- Outer panel on the left flank of a hospital robot's base. Technicians take it off alone.
- Datum: floor, under the drive axle; y aft, x outward from the centre line.
- Its outer face continues the neighbouring shells at x 260. They end at y -205 and y 420.
- A bumper overhangs it by 10.5 mm; underside 196 mm up.
- Three metal blocks behind it, 15 mm wide, faces at x 257, from 162 to 202 mm up, at y -175, 110 and 390.
- The wheel's outer face is at x 227.
- Two ultrasonic sensors, 12 mm barrels, look out at y 180 and 395, 105 mm up.
- A battery switch at y 118, 112 mm up, is turned from outside; its handle is 34 mm long and 7 mm wide, and ends at x 259.
- Keep at least 30 mm off the floor.
- Kicks, trolley knocks, daily disinfectant.
- 150 a year.

The panel has the same section from end to end, so it needs no mould. It is cut flat from 3 mm white ABS, and only its lower edge is bent hot over a form. That edge rolls under at R30 through 50°, which stiffens it and leaves no sharp rim for feet or cloths. It ends 36 mm above the floor.

The length is 623 mm, with 1 mm seams to both neighbours and 1 mm under the bumper. Three M4 screws from the side, 176 mm up, hold it to the blocks, so it comes off without touching another shell.

A 44 mm hole surrounds the switch. It leaves 5 mm past the tips of the handle and 18.5 mm beside it for fingers, while the handle stays 1 mm below the skin, safe from passing trolleys. The sensors are bonded into 12 mm holes. A wheel arch, 190 mm long and 68 mm high from the floor, is cut in the lower edge.

The model, in OpenSCAD:

```openscad
// Left skirt.

$fn = 96;

HALF = 260;
SEAM_Y = -205;
TAIL_SEAM_Y = 420;
SEAM = 1;
WALL = 3;
SKIRT_Z0 = 36;
SKIRT_Z1 = 195;
ROLL_R = 30;
ROLL_Z = 59;
ARCH_LENGTH = 190;
ARCH_Z = 68;
ARCH_R = 6;
SKIRT_SCREW_Z = 176;
SKIRT_HOLE = 5;
SKIRT_SCREW_YS = [-175, 110, 390];
SONAR_D = 12;
FLANK_SONAR_YS = [180, 395];
FLANK_SONAR_Z = 105;
SWITCH_AT = [118, 112];  // y and z of the main switch
SWITCH_WELL = 44;        // its hole in the left skirt

turn = asin((ROLL_Z - SKIRT_Z0) / ROLL_R);
ROLL_STEPS = 24;

function roll_point(r, angle) =
    [HALF - ROLL_R + r * cos(angle), ROLL_Z - r * sin(angle)];

// The wall's section, x and z: upright, with its foot rolled inward.
module strip() {
    polygon(concat(
        [for (i = [0 : ROLL_STEPS]) roll_point(ROLL_R, turn * (1 - i / ROLL_STEPS))],
        [[HALF, SKIRT_Z1], [HALF - WALL, SKIRT_Z1]],
        [for (i = [0 : ROLL_STEPS]) roll_point(ROLL_R - WALL, turn * i / ROLL_STEPS)]
    ));
}

module arch() {
    rotate([90, 0, 90])
        linear_extrude(300)
            offset(r = ARCH_R)
                square([ARCH_LENGTH - 2 * ARCH_R, 2 * (ARCH_Z - ARCH_R)], center = true);
}

// A hole through the wall at y and z.
module bore(y, z, d) {
    translate([HALF, y, z])
        rotate([0, 90, 0])
            cylinder(d = d, h = 24, center = true);
}

difference() {
    translate([0, TAIL_SEAM_Y - SEAM, 0])
        rotate([90, 0, 0])
            linear_extrude(TAIL_SEAM_Y - SEAM_Y - 2 * SEAM)
                strip();
    arch();
    for (y = SKIRT_SCREW_YS) bore(y, SKIRT_SCREW_Z, SKIRT_HOLE);
    for (y = FLANK_SONAR_YS) bore(y, FLANK_SONAR_Z, SONAR_D);
    bore(SWITCH_AT[0], SWITCH_AT[1], SWITCH_WELL);
}
```
